Three of these gears share the load in the second 5:1 stage of a conveyor roller's built-in drive, between a 12-tooth sun (module 0.6, profile shift +0.3) and a fixed 48-tooth ring, on 9 mm centres. Each turns on a standing-out 4.01 mm hardened pin at about 360 rpm relative to it, in either direction, and has 7.5 mm between the washer on one side and the carrier on the other. The sun brings up to 250 N mm when the roller jams, while the motor next to the gears can reach 100 °C; the grease is never renewed, running is continuous, and a year's production takes 60,000 gears.

The worst case is a jam. Each sun mesh then carries 250 / (3 × 3.6) = 23 N, and at a form factor of 0.25 the tooth root sees 23 / (7 × 0.6 × 0.25) = 22 MPa. A plastic such as acetal would creep under that when warm, so I use sintered steel, hardened.

Sintering presses the teeth to shape, which suits 60,000 a year, and its pores hold oil for a bearing that nobody will grease again. The pin carries the force of both meshes, 46 N, or 46 / (4 × 7) = 1.6 MPa on the bore.

Eighteen teeth fill the space between sun and ring. The profile shift of -0.3 offsets the sun's +0.3 and keeps the centres at 9 mm.

The gear is 7 mm wide, which leaves 0.25 mm of play at each side. The bore is honed to 4.05 mm after hardening, 0.04 mm free on the pin, and about 2.4 mm of metal remains under the teeth.

CAD program (CadQuery, mm):

```python
"""Slow planet."""

from math import acos, cos, pi, radians, sin, tan
import cadquery as cq

MODULE = 0.6
PRESSURE_ANGLE = 20
PLANET_TEETH = 18
SHIFT = 0.3
BACKLASH = 0.04
ROOT_ROUND = 0.25
SLOW_W = 7
SLOW_BORE = 4.05


def gear(teeth, shift, backlash, addendum=1, dedendum=1.25):
    """An involute spur gear's outline, with a tooth on +x."""
    angle = radians(PRESSURE_ANGLE)
    base = MODULE * teeth / 2 * cos(angle)
    root, tip = (MODULE * (teeth / 2 + shift + k) for k in (-dedendum, addendum))
    half = (pi / 2 + 2 * shift * tan(angle) - backlash / MODULE) / teeth + tan(angle) - angle

    def point(r, tooth, side):
        roll = acos(min(1, base / r))
        a = 2 * pi * tooth / teeth + side * (half - tan(roll) + roll)
        return r * cos(a), r * sin(a)

    radii = [base + (tip - base) * (k / 4) ** 1.5 for k in range(5)]
    outline = cq.Workplane("XY").moveTo(*point(root, 0, -1))
    for n in range(teeth):
        outline = (
            outline.lineTo(*point(base, n, -1))
            .spline([point(r, n, -1) for r in radii[1:]], includeCurrent=True)
            .threePointArc(point(tip, n, 0), point(tip, n, 1))
            .spline([point(r, n, 1) for r in radii[-2::-1]], includeCurrent=True)
            .lineTo(*point(root, n, 1))
            .threePointArc(point(root, n + 0.5, 0), point(root, n + 1, -1))
        )
    return outline.close()


width = SLOW_W
bore = SLOW_BORE
backlash = BACKLASH

wheel = gear(PLANET_TEETH, -SHIFT, backlash).extrude(width)

# The innermost upright edges are the tooth roots
wheel = (
    wheel.edges("|Z")
    .sort(lambda e: e.Center().Length)[: 2 * PLANET_TEETH]
    .fillet(ROOT_ROUND)
)

result = (
    wheel.faces(">Z")
    .workplane(origin=(0, 0, 0))
    .hole(bore)
    .rotate((0, 0, 0), (0, 0, 1), 180 / PLANET_TEETH)
)
```
